Eight coils are wound straight onto the poles of a stepper motor's stator. At the front end this part keeps their wire off the steel, and guides the wire from one coil to the next. Positions are from the stack's front face.

- Stack: 16 mm long, bore 26 mm. Eight poles 3.4 mm wide; the slots between them run from 14.1 mm radius out to an octagon 38 mm across flats, with mouths 1.4 wide.
- A second insulator lines the slots from the rear to 7.8 mm deep.
- Coils: 0.35 mm wire, from 15.3 to 17.9 mm radius, built up 2.2 mm.
- Crossing wires pass over the coils, two slots at a time, and must not touch the motor cap.
- Cap: its hollow is 5.5 mm deep and 38.8 across flats, narrowing by 3° a side, round a hub of up to 27.5 mm.
- Winding temperature up to 120 °C.
- 3,000 a year.

Wire tension and 120 °C call for a stiff, heat-resistant plastic that fills thin walls, so the part is moulded in PA6-GF30.

A cheek 0.9 mm thick covers the end of the stack. From it eight liners reach 7.8 mm down the slots, which leaves 0.4 mm to those from the rear. Their walls are 1 mm at the root, with 0.1 of play in the slot and 0.6° of draft, and they are open 2 mm at the slot's mouth so that the wire can enter.

The coils sit between two walls: an inner ring 28 mm in bore and 3 high, and an outer rim. The coil heads reach 3.1 mm. The rim is 4.5 mm high, so the wires that cross above the coils stay inside it, away from the cap, and 1 mm is left to the cap's floor.

Over each slot stands a pin 1.4 mm thick and as high as the rim. The crossing wires are hooked behind these pins, which hold them outward, clear of the cap's hub.

The part in CadQuery (millimetres):

```python
"""Front insulator. A pin stands over each slot; the wires from coil to coil are hooked behind the pins, inside the rim."""

from math import cos, radians, sin, tan
import cadquery as cq

MOULD_DRAFT = 1
ROOM_R = 1.5
POLES = 8
POLE_W = 3.4
SHOE_BACK = 14.1
YOKE = 19
LINER_L, LINER_PLAY, LINER_INSET, LINER_DRAFT, LINER_R, LINER_MOUTH = 7.8, 0.1, 1.1, 0.6, 0.4, 2
CHEEK_T, CHEEK_AF, CHEEK_BORE = 0.9, 38, 28
HORN_H = 3
HORN_T = 1
GUARD_H, HOOK_R, HOOK_D = 4.5, 17.4, 1.4  # at the front, the wires between the coils lie between pins and a high rim
POLE_STEP = 360 / POLES


def both_sides(half):
    """A closed outline from its half on one side of the first axis."""
    return [*half, *[(u, -v) for u, v in reversed(half) if v]]


def slot_corners(inset=0):
    """A winding slot that lies along x, between two poles."""
    half = radians(POLE_STEP / 2)
    side, shoe, yoke = POLE_W / 2 + inset, SHOE_BACK + inset, YOKE - inset
    return both_sides([(shoe, side / cos(half) - shoe * tan(half)),
                       (yoke * cos(half) + side * sin(half), side * cos(half) - yoke * sin(half)),
                       (yoke / cos(half), 0)])


def slot(inset, radius):
    corners = slot_corners(inset)
    return cq.Sketch().polygon([*corners, corners[0]]).vertices().fillet(radius)


def octagon(across_flats, radius):
    """A rounded outline with a flat over each pole."""
    corner_r = across_flats / 2 / cos(radians(POLE_STEP / 2))
    return cq.Sketch().regularPolygon(corner_r, POLES, POLE_STEP / 2).vertices().fillet(radius)


def at_slots(radius):
    return cq.Workplane("XY").polarArray(radius, POLE_STEP / 2, 360, POLES)


def in_each_slot(part):
    """Copies of a part that lies along x, one for each slot."""
    shape = part.val()
    return at_slots(0).eachpoint(lambda loc: shape.moved(loc))


def slot_mouths(width):
    return at_slots(SHOE_BACK).rect(POLE_W, width)


def slot_liner():
    room = (
        cq.Workplane("XY")
        .placeSketch(slot(LINER_INSET, LINER_R))
        .extrude(LINER_L, taper=-LINER_DRAFT)
    )
    mouth = (
        cq.Workplane("XY")
        .center(SHOE_BACK, 0)
        .rect(POLE_W, LINER_MOUTH)
        .extrude(LINER_L, taper=-LINER_DRAFT)
    )
    return (
        cq.Workplane("XY")
        .placeSketch(slot(LINER_PLAY, LINER_R))
        .extrude(LINER_L, taper=LINER_DRAFT)
        .cut(room)
        .cut(mouth)
    )


def insulator_body(rim):
    """z = 0 lies on the stack; the liners reach down its slots."""
    outside = (
        cq.Workplane("XY")
        .placeSketch(octagon(CHEEK_AF, ROOM_R))
        .extrude(rim, taper=LINER_DRAFT)
    )
    inside = (
        cq.Workplane("XY")
        .workplane(offset=CHEEK_T)
        .placeSketch(octagon(2 * (YOKE - LINER_INSET), LINER_R))
        .extrude(rim, taper=-LINER_DRAFT)
    )
    horn = cq.Workplane("XY").circle(CHEEK_BORE / 2 + HORN_T).extrude(HORN_H)
    bore = cq.Workplane("XY").circle(CHEEK_BORE / 2).extrude(HORN_H)
    opening = cq.Workplane("XY").placeSketch(slot(LINER_INSET, LINER_R)).extrude(CHEEK_T)
    liner = slot_liner().rotate((0, 0, 0), (1, 0, 0), 180)
    return (
        outside.cut(inside)
        .union(horn)
        .cut(bore)
        .cut(in_each_slot(opening))
        .union(in_each_slot(liner))
        .cut(slot_mouths(LINER_MOUTH).extrude(HORN_H))
    )


bridge_l = CHEEK_AF / 2 - HOOK_R + HORN_T
bridges = at_slots(HOOK_R + bridge_l / 2).rect(bridge_l, HOOK_D).extrude(CHEEK_T)
pins = at_slots(HOOK_R).circle(HOOK_D / 2).extrude(GUARD_H, taper=MOULD_DRAFT)

result = insulator_body(GUARD_H).union(bridges).union(pins)
```
